Please design the winding of a breaker pole's short-circuit magnet. It carries the full 63 A all the time and must give about 1,800 ampere-turns at the crest of 315 A, with no more than 2 W of heat at 63 A.

It surrounds a plastic tube, 6.2 mm across. Take that axis and the inner face of the lower yoke leg as datums. The upper leg's inner face is at 15.2 mm, and the yoke's back is 6.5 mm from the axis. Both legs end 4.4 mm from the axis on the open side.

On that side stand two copper strips for the ends, their faces 8 mm from the axis. One reaches up to 0.4 mm, the other starts at 14.4 mm and runs upwards. Both ends are to be welded there. The yoke is bare steel and must stay insulated from the winding. 1,000,000 a year.

The crest of 315 A is 445 A, so 1,800 ampere-turns mean four turns. Between the yoke's legs they have 15.2 mm.

I use 2.8 mm enamelled copper wire, wound on a mandrel at 3 mm pitch. The body is 14 mm long and 12 mm across, leaving over 0.5 mm to the yoke all round. Wire of 3.2 mm would fill the whole length even with its turns touching. The inside is 6.4 mm, an easy fit over the tube.

About 128 mm of this wire, 6.2 mm2 in section, has 0.36 milliohm at 20 °C. At 63 A that's 1.4 W. With the copper at 100 °C it's 0.47 milliohm and 1.9 W, just within the 2 W.

Both tails leave the winding at a tangent and meet the open side in line with the axis. There they bend away, one down and one up, and lie against the strips with 3.6 mm of straight, stripped wire for the weld. They pass the ends of the yoke's legs with 0.8 mm of air. The bends' radius equals the wire's thickness, and varnish covers all but the bare tails.

CAD program (CadQuery, mm):

```python
"""Coil. Enamelled wire with bare tails.

The tube's axis is z, and the open side is +y. z = 0 is the middle of the wire where the winding starts,
1.9 mm above the inner face of the lower yoke leg. Of COIL_Y and COIL_END_Y only the difference counts.
"""

from math import acos, degrees, radians, sin
import cadquery as cq

COIL_Y = -37
COIL_WIRE = 2.8
COIL_R = 4.6
COIL_PITCH = 3
COIL_TURNS = 3
COIL_TAIL = 3.6
COIL_END_Y = -30.4


def wind(d, r, pitch, start, end, before, after):
    """Winds wire about z from the angle start to end; before and after are its tails as (out along the tangent, along z)."""
    rise = pitch * (end - start) / 360
    helix = cq.Wire.makeHelix(pitch, rise, r)
    coil = cq.Workplane("XZ").center(r, 0).circle(d / 2).sweep(helix, isFrenet=True, clean=False)
    wire = coil.val().moved(cq.Location((0, 0, 0), (0, 0, 1), start))
    for turn, z, way, (out, along) in ((start, 0, -1, before), (end, rise, 1, after)):
        place = cq.Location((0, 0, z), (0, 0, 1), turn)
        line = (
            cq.Workplane("YZ", origin=(r, 0, 0))
            .moveTo(0, 0)
            .lineTo(way * (out - d), 0)
            .tangentArcPoint((way * out, way * d), relative=False)
            .lineTo(way * out, way * along)
        )
        tail = cq.Workplane("XZ").center(r, 0).circle(d / 2).sweep(line, clean=False)
        wire = wire.fuse(tail.val().moved(place))
    return cq.Workplane(obj=wire.fix())


COIL_SPLAY = degrees(acos(COIL_R / (COIL_END_Y - COIL_Y)))  # both tails end over the strips
COIL_LEG = ((COIL_END_Y - COIL_Y) * sin(radians(COIL_SPLAY)), COIL_WIRE + COIL_TAIL)
COIL = (COIL_WIRE, COIL_R, COIL_PITCH, 90 + COIL_SPLAY, 360 * (COIL_TURNS + 1) + 90 - COIL_SPLAY, COIL_LEG, COIL_LEG)

result = wind(*COIL)
```
